The frame of a portable generator has a steel channel rail along each side. At the front nothing else holds the two rails at their distance, because the control panel needs the opening. This part does.

- It spans 533 mm between the inner faces of the two rails' webs, square to both. The rails are 1.5 mm mild steel.
- Its axis lies 8 mm above the rails' lower edge; their lower flange takes up the first 1.5 mm.
- Room: 12 mm across, round that axis. The panel's housing and the fuel tank lie beyond.
- Load: when two carriers pull sideways on the handles, up to 300 N along the part, as push or pull.
- Outdoor use, in rain.
- 40,000 a year.

The push decides this part, because it is long and thin. A round bar of 8 mm has a second moment of area of 201 mm⁴. With pinned ends it buckles at π² x 210,000 x 201 / 533² = 1,470 N, nearly five times the load. A 5 mm bar would buckle at about 220 N, below the 300. In pull, 300 N on 50 mm² is only 6 MPa.

I choose S235 because it welds readily to the rails. The bar is sawn square to 533 mm, so each end butts against a web and is welded there; it needs no thread, bend or hole. It is coated together with the frame. At 8 mm it leaves 2.5 mm above the rail's lower flange.

The part in CadQuery (millimetres):

```python
"""Tie rod."""

import cadquery as cq

FRAME_X = 257.5
RAIL_T = 1.5
RAIL_OUT = 10.5
TIE_D = 8

result = (
    cq.Workplane("XY")
    .circle(TIE_D / 2)
    .extrude(FRAME_X + RAIL_OUT - RAIL_T, both=True)
)
```
